Robot elbow, carrying two drives. Origin on the elbow axis in the middle plane; x forward, y across, z up.

- Reducer on face y −40: pilot Ø50 × 3, 8 M5 on Ø82. Its motor, inside, seats at y −28: pilot Ø50, 4 M5 on Ø70.
- The upper arm's rim, radius 73, runs 2 mm off face y −40.
- Forearm gear case on face x 70: M5 at (y, z) ±30, 44 and ±28, 154; Ø4 dowels −16, 42 and 12, 155. Its motor, on a 62 × 46 plate, enters at z 123.7. The wrist's leads enter at z 80, in a Ø17.4 tube that ends at x 66.
- Cover on face y 52, on 1.5 mm foam: M4 at (x, z) 63.5, 152; 63.5, 20; 0, −67; −66, 10; −26, 146; −48, 76.
- On y −40: M20×1.5 cable bush −47, −33; M8 stops −55, −15 and −33, −46; Ø6 gauge pin 0, 61.5.
- Coupler on y −28: M3 at 4, 51 and 4, 77.
- 107 N m peak; 300 yearly.

The elbow's own motor and the wiring go in from the cover's side, so the part is a box that is open there. It is sand cast in A356 over one core, drafted 1.5° toward the opening, with side walls of about 5.5 mm.

The drive wall is 12 mm thick. One Ø50 bore takes the pilots of both motor and reducer, which keeps them on one axis. Peak torque loads each reducer screw with 107 / 0.041 / 8 = 326 N.

The lower end is rounded to follow the arm's rim, and covers it except at the front face, where x 70 falls short of the rim's 73. The front wall is at least 13 mm thick for the gear case's M5 threads. A 64 × 85 mm opening in it passes the second motor with its plate and, below them, the tube with the wrist's leads.

The cover's rim is cut 1 mm low for the foam. Ø8 pads stay standing round the six screws, so the cover stops on metal there.

CAD program (CadQuery, mm):

```python
"""Elbow housing."""

import math
import cadquery as cq

PITCH = {3: 0.5, 4: 0.7, 5: 0.8}
DRILL_POINT = 140
LEAD_IN = 0.5  # chamfer at the mouth of each fit
STOCK = 2.0  # on cast faces that are machined
DRAFT = 1.5


def polar(radius, angle, about=(0, 0)):
    return (about[0] + radius * math.cos(math.radians(angle)), about[1] + radius * math.sin(math.radians(angle)))


def bolt_circle(pcd, count, start):
    return [polar(pcd / 2, start + 360 * k / count) for k in range(count)]


def shape(points):
    """A sketch through (u, v) corners; the third number rounds that corner."""
    corners = [(u, v) for u, v, _ in points]
    sketch = cq.Sketch().polygon(corners + corners[:1])
    for u, v, r in points:
        sketch = sketch.vertices(cq.selectors.NearestToPointSelector((u, v, 0))).fillet(r).reset()
    return sketch


def drilled_holes(mouth, spots, d, depth, core, drilled, way):
    """Blind holes with a drill point, going along the workplane's normal (way 1) or against it (-1)."""
    tip = drilled + core / 2 / math.tan(math.radians(DRILL_POINT / 2))
    profile = [(0, 0), (d / 2, 0), (d / 2, depth), (core / 2, depth), (core / 2, drilled), (0, tip)]
    tool = (
        cq.Workplane("XZ")
        .polyline([(r, way * h) for r, h in profile])
        .close()
        .revolve(360, (0, 0, 0), (0, 1, 0))
        .val()
    )
    return mouth.pushPoints(spots).eachpoint(lambda loc: tool.moved(loc), True)


def tapped(mouth, spots, d, depth, way):
    return drilled_holes(mouth, spots, d, depth, d - PITCH[d], depth + 2 * PITCH[d], way)


def reamed(mouth, spots, d, depth, way):
    return drilled_holes(mouth, spots, d, depth, d - 0.2, depth + 1, way)


ELBOW_OFFSET = 80
J3_RANGE = (-180, 70)
REDUCER_PILOT = 50
REDUCER_SPOTS = bolt_circle(82, 8, 22.5)
MOTOR_SPOTS = bolt_circle(70, 4, 45)
MOTOR_WALL = 12  # between a 60 mm motor and its reducer
J4_CENTRES = 43.7  # belt 186-3M
ZERO_PIN = 6
ZERO_DEPTH = 4
GASKET_SEAT = 1.0
BUSH_THREAD = 20
OVERTRAVEL = 2
STOP_SCREW = 14  # the screw's distance behind the face
STOP_MIDDLE = 4  # behind the face: here the block is tangent to its track
STOP_INSET = 1.5  # of that track, inside the bush's
LUG_FLANK = 23.5  # degrees from the lug's middle


def on_track(radius, angle, about=(0, 0)):
    """A spot round a level axis, at an angle forward from straight up."""
    return polar(radius, 90 - angle, about)


def stop_ends(track, first, last):
    """The screws of the two stops that a hub's lug meets just beyond those angles."""
    ends = ((first - OVERTRAVEL - LUG_FLANK, 90), (last + OVERTRAVEL + LUG_FLANK, -90))
    return [on_track(STOP_MIDDLE - STOP_SCREW, angle + turn, on_track(track - STOP_INSET, angle)) for angle, turn in ends]


J3_FACE, J3_BACK = -40, 52
J3_TRACK = 57.5
ELBOW_FRONT, ELBOW_TOP, ELBOW_RADIUS, ELBOW_WALL = 70, 162, 74, 5.5
CASE_SPOTS = [(-30, 44), (30, 44), (-28, 154), (28, 154)]
CASE_DOWELS = [(-16, 42), (12, 155)]
DOWEL = (4, 12)
ELBOW_COVER_SPOTS = [(63.5, 152), (63.5, 20), (0, -67), (-66, 10), (-26, 146), (-48, 76)]
COVER_PAD = 8  # left standing round each of those screws
J3_BUSH_ANGLE = 180 - sum(J3_RANGE) / 2
J3_STOPS = stop_ends(J3_TRACK, -J3_RANGE[1], -J3_RANGE[0])
COUPLER_AT = (4, 64)
COUPLER_SPOTS = [(4, 51), (4, 77)]


def elbow_outline(front, grow=0.0):
    r, top = ELBOW_RADIUS + grow, ELBOW_TOP + grow
    return shape([(front, -r, min(r, front) - 4), (front, top, 8 + grow), (-32 - 0.762 * grow, top, 38 + grow), (-97 - 1.313 * grow, -r, r - 1)])


def elbow_block(front, grow, start, end):
    """The elbow's outline, drawn from one level to another with draft."""
    height = start - end
    inset = height * math.tan(math.radians(DRAFT))
    return (
        cq.Workplane("XZ", origin=(0, start, 0))
        .placeSketch(
            elbow_outline(front, grow),
            elbow_outline(front - inset, grow - inset).moved(cq.Location(cq.Vector(0, 0, height))),
        )
        .loft()
    )


ELBOW_GROWTH = (J3_BACK - J3_FACE + 2 * STOCK) * math.tan(math.radians(DRAFT))

# the casting's outside, faced at the front and on both sides
skin = elbow_block(ELBOW_FRONT + STOCK + ELBOW_GROWTH, ELBOW_GROWTH, J3_BACK + STOCK, J3_FACE - STOCK)
faced = cq.Workplane("XY", origin=(ELBOW_FRONT - 300, J3_FACE, -200)).box(300, J3_BACK - J3_FACE, 500, centered=False)
link = skin.intersect(faced)

# the room inside, with the bosses of the cover's screws left standing
floor, rim = J3_FACE + MOTOR_WALL + STOCK, J3_BACK + STOCK
room = elbow_block(ELBOW_FRONT - 13, ELBOW_GROWTH - ELBOW_WALL, rim, floor).faces("<Y").edges().fillet(1.5)
recess = (
    cq.Workplane("XZ", origin=(0, floor + 1, 0))
    .placeSketch(shape([(50, 88, 6), (50, 150, 6), (-26, 150, 26), (-42, 88, 6)]))
    .extrude(floor + 1 - J3_FACE - ELBOW_WALL, taper=20)
)
room = room.union(recess)
boss_height = rim - J3_FACE
boss_end = 19 / 2 - boss_height * math.tan(math.radians(DRAFT))
for x, z in ELBOW_COVER_SPOTS[2:]:
    room = room.cut(cq.Solid.makeCone(19 / 2, boss_end, boss_height, cq.Vector(x, J3_FACE, z), cq.Vector(0, 1, 0)))
link = link.cut(room)

# cover side
back = cq.Workplane("XZ", origin=(0, J3_BACK, 0))
gasket_seat = back.rect(500, 500).pushPoints(ELBOW_COVER_SPOTS).circle(COVER_PAD / 2).extrude(GASKET_SEAT)
link = link.cut(gasket_seat)
link = link.cut(tapped(cq.Workplane("XZ", origin=(0, J3_BACK, 0)), ELBOW_COVER_SPOTS, 4, 8, 1))

# motor and coupler seats on the floor
seat = J3_FACE + MOTOR_WALL
link = link.cut(cq.Workplane("XZ", origin=(0, seat + 4, 0)).circle(90 / 2).extrude(4))
link = link.cut(
    cq.Workplane("XZ", origin=(COUPLER_AT[0], seat + 4, COUPLER_AT[1])).rect(32, 48).extrude(4).edges("|Y").fillet(10.5)
)
link = link.cut(tapped(cq.Workplane("XZ", origin=(0, seat, 0)), COUPLER_SPOTS, 3, 6.5, 1))

# reducer side
bore = (REDUCER_PILOT + 0.02) / 2
bore_end = J3_FACE + MOTOR_WALL + 1
link = link.cut(
    cq.Workplane("XY")
    .polyline([(0, J3_FACE), (bore + LEAD_IN, J3_FACE), (bore, J3_FACE + LEAD_IN), (bore, bore_end), (0, bore_end)])
    .close()
    .revolve(360, (0, 0, 0), (0, 1, 0))
)
for spots, d, depth in (
    (REDUCER_SPOTS + MOTOR_SPOTS, 5, MOTOR_WALL + 3),
    ([on_track(J3_TRACK, J3_BUSH_ANGLE)], BUSH_THREAD, 16),
    (J3_STOPS, 8, MOTOR_WALL + 3),
):
    link = link.cut(cq.Workplane("XZ", origin=(0, J3_FACE, 0)).pushPoints(spots).circle(d / 2).extrude(-depth))
link = link.cut(
    reamed(cq.Workplane("XZ", origin=(0, J3_FACE, 0)), [on_track(J3_TRACK + 4, 0)], ZERO_PIN, ZERO_DEPTH, -1)
)

# front, where the J4 case is bolted on
low, high = ELBOW_OFFSET - 16, ELBOW_OFFSET + J4_CENTRES + 25.3
link = link.cut(
    cq.Workplane("YZ", origin=(ELBOW_FRONT - 17, 0, (low + high) / 2))
    .rect(64, high - low)
    .extrude(18)
    .edges("|X")
    .fillet(6.5)
)
link = link.cut(tapped(cq.Workplane("YZ", origin=(ELBOW_FRONT, 0, 0)), CASE_SPOTS, 5, 10, -1))
link = link.cut(reamed(cq.Workplane("YZ", origin=(ELBOW_FRONT, 0, 0)), CASE_DOWELS, DOWEL[0], DOWEL[1] / 2 + 0.5, -1))

result = link
```
